This is the upright pin of a sprung caster. It is fixed in an aluminium fork, and it turns and slides in two plain bushes above.

Heights are from the underside of the fork's crown. The crown is 26 mm thick with a 14 mm bore. The tyre's top is 8 mm below. The bushes have PTFE-lined 14 mm bores, from 46.5 to 61.5 and from 86 to 98. The fork can rise by 14 mm from this lowest position. A spring of 130 N at rest pushes the fork down. An 18 mm washer with an M6 screw on the pin's top must catch on the upper bush's flange at 98.

Hitting a door sill bends the pin with an estimated 175 N m at the lower bush. It swivels all day indoors, greased only by the lining. 600 a year.

Bending settles the steel. At 175 N m a 13.95 mm pin sees 32 x 175 000/(π x 13.95³) = 657 MPa, far beyond mild steel. Quenched and tempered 42CrMo4 bar, thick enough for the 18 mm head, yields at 750 MPa or more, and a hardened skin, where the stress peaks, bears more.

The pin is turned and then induction hardened from inside the crown upward, because the lined bushes need a hard, smooth track. Grinding finishes it. The sliding length is 13.95 mm, for a running fit in the 14 mm bushes.

The lowest 25 mm is 14.04 mm across and is pressed into the crown from below. An 18 mm head, 2 mm thick, seats under the crown. The spring pushes the fork down onto this head, so the press fit alone need not hold it, and at least 6 mm remains to the tyre. The top ends at 98 mm, level with the bush's flange, so the washer stops there. The M6 thread is 14 mm deep, up where the bending moment has faded.

The model, in CadQuery:

```python
"""Caster stem. Pressed up through the fork's crown; z = 0 is the face of its head."""

import cadquery as cq

STEM_D = 14
CROWN_Z = 184
ARCH_Z = 158
STEM_TOP = 256
STEM_HEAD, STEM_HEAD_H, STEM_PRESS, STEM_RUN, STEM_TAP = 18, 2, STEM_D + 0.04, STEM_D - 0.05, 14


def turned(points):
    """A solid of revolution about z through (radius, height) points."""
    return cq.Workplane("XZ").polyline(points).close().revolve(360, (0, 0, 0), (0, 1, 0))


press, top, r = CROWN_Z - ARCH_Z - 1, STEM_TOP - ARCH_Z, STEM_RUN / 2
stem = (
    turned([
        (0, -STEM_HEAD_H),
        (STEM_HEAD / 2, -STEM_HEAD_H),
        (STEM_HEAD / 2, 0),
        (STEM_PRESS / 2, 0),
        (STEM_PRESS / 2, press),
        (r, press + 1),
        (r, top - 0.5),
        (r - 0.5, top),
        (0, top),
    ])
    .faces(">Z")
    .workplane(origin=(0, 0, top))
    .cskHole(6, 7, 90, depth=STEM_TAP)  # M6
)

result = stem
```
